A 55 kg transformer is clamped and carried at its lower yoke by a support along its front and another along its rear, each taking 270 N. The yoke is 240 mm long and spans 4 to 44 mm above two floor bars; M8 core bolts in 10.5 mm insulating sleeves cross it 24 mm above the bars, 100 mm to each side of the middle, with heads that stand 11.6 mm off the support. The bars have M8 threads at the same 100 mm, 28 mm out from the yoke's face, tightened from above, while the coil and its insulation overhang the support from 44 mm up, within 73.5 mm to each side; the base is dry, and 600 supports are needed a year.

Clamping an upright face and standing on a level bar calls for an angle. This one is laser-cut and folded from 3 mm DC01 sheet and zinc-plated, 240 mm long to press on the whole yoke.

The upright leg is 42 mm high. It covers nearly all of the yoke yet stops 2 mm under the coil's insulation. Its 11 mm holes let the insulating sleeves pass, so that a core bolt doesn't touch the angle there.

The foot is also 42 mm, with 9 mm holes for the M8 screws at 28 mm. A 13 mm screw head then begins 21.5 mm from the core, 7 mm clear of the core bolt's head, and lies beside the coil, so a hex key goes straight down.

With the screws taken as the only support, the bend sees 270 N × 26.5 mm = 7.2 N·m. The section modulus is 240 × 3² / 6 = 360 mm³, which gives 20 MPa.

CAD program (build123d, mm):

```python
"""Core angle."""

from build123d import *

LEFT = (-1, 0, 0)
BACK = (0, 1, 0)
THICK = 2
CLEAR = {3: 3.4, 4: 4.5, 5: 5.5, 6: 6.6, 8: 9}
TONGUE = 80
CORE_BOLT_X = 100
CORE_LIFT = 4
LIMB = TONGUE / 2
ANGLE_T = 3
ANGLE_LEG = 42
ANGLE_BOLT = 28
CORE_HOLE = 11


def at(point, z_dir, x_dir=None):
    return Plane(point, x_dir=x_dir, z_dir=z_dir).location


def grid(x_pitch, y_pitch, columns=2, rows=2):
    return [((i - (columns - 1) / 2) * x_pitch, (j - (rows - 1) / 2) * y_pitch) for i in range(columns) for j in range(rows)]


def folded(plane, points, length, t):
    """Sheet whose middle follows points, reaching half its length to each side of plane."""
    with BuildPart() as sheet:
        with BuildSketch(plane):
            with BuildLine():
                FilletPolyline(*points, radius=1.5 * t)
            trace(line_width=t)
        extrude(amount=length / 2, both=True)
    return sheet.part


def holes(place, points, d, reach=THICK):
    """Holes in the piece being built, at points of a plane and reach deep to both sides of it."""
    with Locations(*[place * Pos(*point) for point in points]):
        Cylinder(d / 2, 2 * reach, mode=Mode.SUBTRACT)


with BuildPart() as angle:
    add(folded(Plane.YZ, [(ANGLE_T / 2, ANGLE_LEG), (ANGLE_T / 2, ANGLE_T / 2), (ANGLE_LEG, ANGLE_T / 2)], 3 * TONGUE, ANGLE_T))
    holes(Pos(0, ANGLE_BOLT), grid(2 * CORE_BOLT_X, 0, 2, 1), CLEAR[8], ANGLE_T)
    holes(at((0, 0, CORE_LIFT + LIMB / 2), BACK, LEFT), grid(2 * CORE_BOLT_X, 0, 2, 1), CORE_HOLE, ANGLE_T)

result = angle.part
```
